We need 2,400 trolley wheels a year, four to each hoist. They run on the flat lips inside an aluminium rail, at walking pace, pushed by hand in a dry hall. They should roll quietly and must not score the rail.

Take the rail's centre plane as the datum. The lip starts 10.3 mm from it and the chamber's side wall stands at 43 mm. The chamber is 84 mm high above the lip. Each wheel turns on one 6201 bearing (12 x 32 x 10), whose middle lies 30 mm from the datum and 40 mm above the lip. The bearing must stay in the wheel under side knocks. The worst wheel carries at most 1.2 kN, and may stand under it for hours.

Acetal runs quietly on aluminium without scoring it, and turns cleanly from bar. The axle's height makes the wheel 80 mm across, which leaves 4 mm under the chamber's roof.

The width is 22 mm, from 19 to 41 mm off the centre plane, so the wheel clears the side wall by 2 mm and the bearing sits exactly in its middle. The chamfers leave 19 mm of tread. With a modulus of 2.8 GPa, 1.2 kN gives a contact pressure of about 40 MPa; flat spots after long standing are to be tested.

The seat is bored 0.08 mm under the bearing's 32 mm, since plastic gives. A 6 mm shoulder with a 27 mm bore holds the outer ring on one side. A groove of 33.7 x 1.3 for a bore circlip shuts it in on the other. Tread and seat are turned in one chucking, so that they run true.

The model, in FreeCAD:

```python
"""Wheel. Its axis is z; z = 0 is the outer face, 41 mm from the rail's centre plane, and z points away from that plane."""

import math
import FreeCAD as App
import Part
from FreeCAD import Vector

WHEEL_CLIP, WHEEL_CLIP_SLOT = (33.7, 1.2, 3.2, 5.4, 20), 1.3  # DIN 472 32: groove, thickness, width, lug, degrees from the gap to a lug
WHEEL_BEARING = (12, 32, 10)
WHEEL_D = 80
WHEEL_W = 22
WHEEL_X = 19
AXLE_HALF = 25


def chamfered(profile):
    """A turned profile of (diameter, z); a third number chamfers that corner."""
    out = []
    for before, corner, after in zip([profile[-1], *profile], profile, [*profile[1:], profile[0]]):
        for other in (before, after) if len(corner) > 2 else ():
            part = corner[2] / math.hypot((other[0] - corner[0]) / 2, other[1] - corner[1])
            out.append((corner[0] + (other[0] - corner[0]) * part, corner[1] + (other[1] - corner[1]) * part))
        out += [corner] * (len(corner) == 2)
    return out


def half_section(profile):
    points = [Vector(d / 2, 0, z) for d, z in chamfered(profile)]
    return Part.Face(Part.makePolygon(points + points[:1]))


AXLE_CLIP = AXLE_HALF + WHEEL_BEARING[2]
WHEEL_OUTSIDE = [(WHEEL_BEARING[1], 0), (WHEEL_D, 0, 1.5), (WHEEL_D, -WHEEL_W, 1.5), (27, -WHEEL_W)]
WHEEL_SEAT, WHEEL_CLIP_Z = WHEEL_BEARING[1] - 0.08, AXLE_CLIP - WHEEL_X - WHEEL_W  # tight on the 6201 bearing, which a circlip shuts in
WHEEL_INSIDE = [(WHEEL_D, 0), (WHEEL_SEAT, 0, 0.5), (WHEEL_SEAT, WHEEL_CLIP_Z - WHEEL_BEARING[2]), (27, WHEEL_CLIP_Z - WHEEL_BEARING[2]), (27, -WHEEL_W)]

wheel = half_section(WHEEL_OUTSIDE[1:] + WHEEL_INSIDE[-2:0:-1]).revolve(Vector(0, 0, 0), Vector(0, 0, 1), 360)
wheel = wheel.cut(Part.makeCylinder(WHEEL_CLIP[0] / 2, WHEEL_CLIP_SLOT, Vector(0, 0, WHEEL_CLIP_Z)))

result = wheel
Part.show(result)
```
